- Keeps a drone's folding arm on its hinge pin while the arm turns beneath it by up to 112°.
- Datum: the pin's shoulder, z up.
- Pin: ABS, about 4.9 mm across at the shoulder. Above it a spigot 3.8 mm across, with two flats 3 mm apart, rises 1.45 mm.
- Arm: ABS, its root 13 mm across, with a 10 mm round recess whose floor lies just below the shoulder; the recess is 2.2 mm deep.
- From above, a screw head with a 5 mm flange presses on the ring at the front hinges. At the rear hinges a fixed 5.6 mm boss does, with its face at z 1.6.
- Load: 5 N up at 75 mm from the axis tips the arm, which pushes up on the ring's rim.
- One design for all four hinges: 200,000 a year.

The arm tips about the far edge of its root, 6.5 mm from the axis. The rim therefore sees about 5 x (75 + 6.5) / (6.5 + 4.8) = 36 N.

A disc of 9.6 mm fills the recess with 0.2 mm to spare all round and carries that load wherever the arm points. At 1.6 mm thick it meets the rear boss and stands above the spigot, so the front screw clamps the ring and not the pin. Outside the screw's flange the bending stress is 36 x 2.3 / 3.5 = 24 MPa, well within acetal's strength.

The hole copies the spigot's flats with 0.05 mm a side. The ring cannot turn with the arm and loosen its screw.

Acetal slides well on ABS without grease. The ring is injection moulded with a flat parting. Two flats on the rim, 8.4 mm apart, keep the gate's remains off the arm.

The model, in CadQuery:

```python
"""Hinge ring. Keeps the arm on its pin, and takes the rotor's thrust all round. Two flats on its rim hold the gate away from the arm."""

import cadquery as cq

GATE_ROOM = 0.6  # beside a fit, for what is left of the gate
SPIGOT = (3.8, 3)
RING_SEAT_R = 5
RING_T = 1.6

r = RING_SEAT_R - 0.2
flats = cq.Workplane("XY").rect(2 * (r + 1), 2 * (r - GATE_ROOM)).extrude(RING_T)
bore = (
    cq.Workplane("XY")
    .circle((SPIGOT[0] + 0.1) / 2)
    .extrude(RING_T)
    .intersect(cq.Workplane("XY").rect(6, SPIGOT[1] + 0.1).extrude(RING_T))
)
ring = cq.Workplane("XY").circle(r).extrude(RING_T).intersect(flats).cut(bore)

result = ring
```
